This axle carries the tensioning wheel at one side of a robot's tail and must slide fore and aft with it. From the outer face of the side plate, outward positive: the plate's slot, 16.3 mm wide, lies from −5 to 0; a cross rod ends at −5.2, tapped M10 to 18 mm deep with a 10.5 mm recess 3 mm deep; a sliding block with a 16.1 mm bore fills 0 to 16; two 6001 bearings, 12 mm bore and 17.1 mm inner ring, fill 22 to 38. The wheel's 24 mm opening begins at 19.5. An M5 screw and washer close the outer end. The track pulls with up to 1.3 kN at 30 mm. Tightening the axle must not clamp plate or block. Two a year, used in dust.

The axle must be tight on the rod yet loose in everything between. A 16 mm neck, 21.4 mm long, passes through slot and block and seats on the rod's end. The flange beyond it starts at 16.2 mm, so the block keeps 0.2 mm of play however hard the axle is tightened.

Against the rod the load's moment is at most 1.3 kN × 35 mm = 46 N m. About 16 kN of clamp keeps that seat closed without help from the slot, or some 32 N m on the flange's 19 mm flats. The neck itself then sees 114 MPa. The M10 shank is the weak spot: 16 kN on its 58 mm² is 276 MPa, and the twist of tightening brings that to some 350 MPa. Normalised C45 yields from 305 MPa, so the shank would stretch before the seat is tight enough.

The flange is 22 mm across to enter the wheel's opening. A 16 mm step meets the inner ring, and the 12 mm journal stops 0.2 mm short of the washer. The axle is turned from 42CrMo4, bought quenched and tempered with a yield point of at least 650 MPa against the shank's 350 MPa. It is then blackened.

The model, in build123d:

```python
"""Tail axle, turned from 42CrMo4 that is bought quenched and tempered, for the sake of its M10 shank."""

from functools import cache
from build123d import *

COARSE = {2: 0.4, 3: 0.5, 4: 0.7, 5: 0.8, 6: 1, 8: 1.25, 10: 1.5}  # ISO metric pitches
LEAD_IN = 0.4  # chamfer on turned edges
GROOVE = "groove"  # marks a turned step toward which its neighbours' edges stay sharp
SIDES = (1, -1)  # right, left
ON, UNDER = (Align.CENTER, Align.CENTER, Align.MIN), (Align.CENTER, Align.CENTER, Align.MAX)


def steps(start, *lengths, way=1):
    """Corners (r, z) of a turned face, from z = start through (diameter, length) steps; way is -1 for a bore. Outer edges get a lead-in."""
    corners, z = [], start
    for k, (d, length, *_) in enumerate(lengths):
        for at, beside, inward in ((z, lengths[k - 1:k] if k else (), 1), (z + length, lengths[k + 1:k + 2], -1)):
            stands_out = not beside or way * (d - beside[0][0]) > 5 * LEAD_IN and GROOVE not in beside[0]
            corners += [(d / 2 - way * LEAD_IN, at), (d / 2, at + inward * LEAD_IN)][::inward] if stands_out else [(d / 2, at)]
        z += length
    return corners


FRAME_T = 5
SLIDE_PLAY = 0.2  # at each face of a side frame, in whose slot the tail axle slides
AXLE_SHANK, AXLE_COLLAR, AXLE_FLATS = 20, 18, 19
AXLE_OUTSIDE = steps(-AXLE_SHANK, (10, AXLE_SHANK), (22, AXLE_COLLAR), (16, 4), (12, 15.8))
AXLE_END = AXLE_OUTSIDE[-1][1]
SLIDE_T = 16
NECK_D = 16
TAIL_FLANGE_Z, TAIL_FLANGE_T = SLIDE_T + SLIDE_PLAY, 4.8
TAIL_AXLE_OUTSIDE = steps(-AXLE_SHANK, (10, AXLE_SHANK - FRAME_T - SLIDE_PLAY), (NECK_D, FRAME_T + SLIDE_PLAY + TAIL_FLANGE_Z), (22, TAIL_FLANGE_T), (16, 1, GROOVE), (12, 15.8))


def half_section(outside, bore=None):
    """Half the section of a turned piece."""
    back = bore[::-1] if bore else [(0, outside[-1][1]), (0, outside[0][1])]
    with BuildSketch(Plane.XZ) as half:
        Polygon(*outside, *back, align=None)
    return half.sketch


def drilled(places, d, deep):
    with Locations(*places):
        Cylinder(d / 2, deep, align=UNDER, mode=Mode.SUBTRACT)


def tapped(places, m, deep):
    """Blind threads, drilled three pitches deeper."""
    drilled(places, m, deep)
    drilled(places, m - COARSE[m], deep + 3 * COARSE[m])


def axle(outside, collar_z, collar):
    with BuildPart() as piece:
        revolve(half_section(outside), Axis.Z)
        with Locations(*[(side * (AXLE_FLATS / 2 + 5), 0, collar_z) for side in SIDES]):
            Box(10, 30, collar, align=ON, mode=Mode.SUBTRACT)  # spanner flats
        tapped([Pos(0, 0, AXLE_END)], 5, 12)
    return piece.part


@cache
def make_tail_axle():
    """Its neck seats on the tail rod, so that it is tightened once and slides with the rod."""
    return axle(TAIL_AXLE_OUTSIDE, TAIL_FLANGE_Z, TAIL_FLANGE_T)


result = make_tail_axle()
```
